A potted speed controller sits in a plastic tray on a drone's arm, behind the motor. We need the tray's lid, which must also cool the controller. Yearly need: 4,000.

Measure inboard from the motor's axis and up from the arm's. The controller lies from 80 to 154 inboard, 39 wide, its top at 39 up; it will be bonded to the lid. The tray's rim is also at 39. The tray is 58 wide outside and 53 inside at its floor, widening to 53.3 at the rim, with its end wall at 165. Its side walls have holes for M3 screws at 153, 118 and 87 inboard, 30 up, and at 69 inboard, 34.5 up.

The motor's bell turns at 53 radius, and the propeller sweeps above 65 up. In hover the controller sheds about 43 W, an estimate, and the downwash is about 8 m/s. Crop spray falls on it all day.

Lid, fins and screw bosses in one piece, 4,000 times a year, is work for a die. A380 fills thin fins, and paint keeps the spray off it.

The plate is 3 mm thick and covers the tray from 54 mm inboard, 1 mm clear of the bell, to its end wall. Ten fins stand on it at 8 mm pitch, 54 mm long and 14 mm high, so they end at 56, under the propeller. They are 2.8 mm thick at the foot, with 2.5 degrees of draft a side.

Fins give 10 x 2 x 54 x 14 = 15,100 mm², and the plate between and beside them about 4,900. At some 50 W/m²K in the downwash, 43 W / (50 x 0.020) is about 43 K of rise, to be tested.

Eight bosses hang from the plate just inside the tray's walls, at least half a millimetre from the controller. They are tapped M3 from the side in a jig, so no screw opens the lid's top to the spray.

The model, in CadQuery:

```python
"""Heat sink."""

import math
import cadquery as cq

SIDES = (1, -1)  # the arm's two sides, along y; x points outboard, so inboard is negative
MOUNT_HALF = 26.5
TRAY_X = (-165, -53)
TRAY_HALF = 29
TRAY_Z = (22, 39)
SINK_SCREWS, SINK_T, FINS, FIN_PITCH, FIN_H = ((-153, 30), (-118, 30), (-87, 30), (-69, 34.5)), 3, 10, 8, 14
SCREW_D = 3


def tapered(x, y, z, draft, radius=0):
    """A block that narrows from z[0] toward z[1]."""
    height = z[1] - z[0]
    sections = []
    for less in (0, abs(height) * math.tan(math.radians(draft))):
        section = cq.Sketch().rect(x[1] - x[0] - 2 * less, y[1] - y[0] - 2 * less)
        if radius:
            section = section.vertices().fillet(radius - less)
        sections.append(section)
    lower, upper = sections
    return (
        cq.Workplane("XY")
        .placeSketch(lower, upper.moved(cq.Location(cq.Vector(0, 0, height))))
        .loft(ruled=True)
        .translate(((x[0] + x[1]) / 2, (y[0] + y[1]) / 2, z[0]))
    )


def sink_casting():
    low, high = TRAY_Z[1], TRAY_Z[1] + SINK_T
    sink = tapered((TRAY_X[0] + 0.2, TRAY_X[1] - 1), (-TRAY_HALF, TRAY_HALF), (low, high), 3, 3)
    for k in range(FINS):
        x = TRAY_X[0] + 4 + k * FIN_PITCH
        sink = sink.union(tapered((x - 1.4, x + 1.4), (2 - TRAY_HALF, TRAY_HALF - 2), (high, high + FIN_H), 2.5))
    # the long edges at the feet of the fins
    sink = (
        sink.edges()
        .filter(lambda e: abs(e.Center().z - high) < 0.01 and 53.5 < e.Length() < 54.5)
        .fillet(0.8)
    )
    for x, z in SINK_SCREWS:
        for s in SIDES:
            sink = sink.union(
                tapered((x - 3.7, x + 3.7), sorted((s * 20, s * (MOUNT_HALF + 0.1))), (low, z - 3.5), 1.5, 1.5)
            )
    return sink


# each screw hole runs right through the bosses on both sides
screw_holes = (
    cq.Workplane("XZ")
    .pushPoints(SINK_SCREWS)
    .circle(SCREW_D / 2)
    .extrude(MOUNT_HALF + 0.5, both=True)
)

result = sink_casting().cut(screw_holes)
```
